The gripping face of a robot's pack clamp, one on each side of the pack. Heights are measured from the plane on which the jaw's two carriages carry it.

1. The pack's side is 400 mm wide and 500 mm tall, with its top 80 mm below that plane. The face must not touch what the pack stands on, nor reach past its sides.
2. An air cylinder's rod, 20 mm thick with an M10 thread in its end, pushes on the centre line 8 mm above the plane. The gripper's frame begins 40 mm above the plane. To one side of the rod, a link that centres the jaws crosses 1.5 mm above the plane, no nearer than 70 mm to the centre line; farther out, on both sides, a bar under the frame hangs down to 5 mm above the plane.
3. The force is 1,170 N, at worst all at the lower edge.
4. Stiffening ribs and two mounting pads will be welded to the back. The ribs end 382 mm below the plane.
5. The film tears on sharp corners.

600 a year.

A flat plate is all the pack needs. I cut it by laser from 5052-H32 aluminium, which welds well and does not depend on heat treatment for its strength.

It is 355 mm wide, so it stays inside the 400 mm pack, and reaches 555 mm down. The pack's bottom is at 580 mm, which leaves 25 mm above the pallet or conveyor.

A tab 90 mm wide rises 26 mm above the top edge, with an 11 mm hole on the rod's line for its screw. The full width stops below the tab, 1.5 mm under the link and 5 mm under the bars, and 14 mm remain from the tab to the frame.

The thickness follows from the part below the ribs, 173 mm of bare plate. With the whole force at the edge the moment is 1,170 × 0.173 = 202 N·m. At 10 mm the section modulus is 5,920 mm³ and the stress 34 MPa, moderate even beside a weld. All corners of the outline are rounded to 5 mm for the film. The long edges of the gripping face need it too: left square, as the laser cuts them, they press into the film along the sides and the bottom. So the outer edge of that face is milled to a radius of 2 mm, all round in one pass.

The model, in CadQuery:

```python
"""Jaw blade, drawn flat: y is the height above the carriages' plane, and z = 0 is the gripping face.

JAW_TOP and PUSH_Z are heights from the top of the gripper's frame.
"""

import cadquery as cq

CLEARANCE = {3: 3.4, 4: 4.5, 5: 5.5, 6: 6.6, 8: 9, 10: 11, 12: 13.5, 16: 17.5, 20: 22}
FRAME = (860, 340, 15)
BLOCK_DROP = 40
CYLINDER = (110, 64)
BLADE, BLADE_T, BLADE_TAB = (355, 555), 10, (90, 26)
JAW_TOP = -FRAME[2] - BLOCK_DROP
PUSH_Z = -FRAME[2] - CYLINDER[1] / 2


def blade_outline():
    (w, h), (tab, rise) = BLADE, BLADE_TAB
    return [(-w / 2, 0), (-w / 2, -h), (w / 2, -h), (w / 2, 0), (tab / 2, 0), (tab / 2, rise), (-tab / 2, rise), (-tab / 2, 0)]


result = (
    cq.Workplane("XY")
    .polyline(blade_outline())
    .close()
    .extrude(BLADE_T)
    .edges("|Z")
    .fillet(5)
    .faces("<Z")
    .edges()
    .fillet(2)  # the gripping face's outer edge, which presses into the film
    .faces(">Z")
    .workplane(origin=(0, PUSH_Z - JAW_TOP, BLADE_T))
    .hole(CLEARANCE[10])
)
```
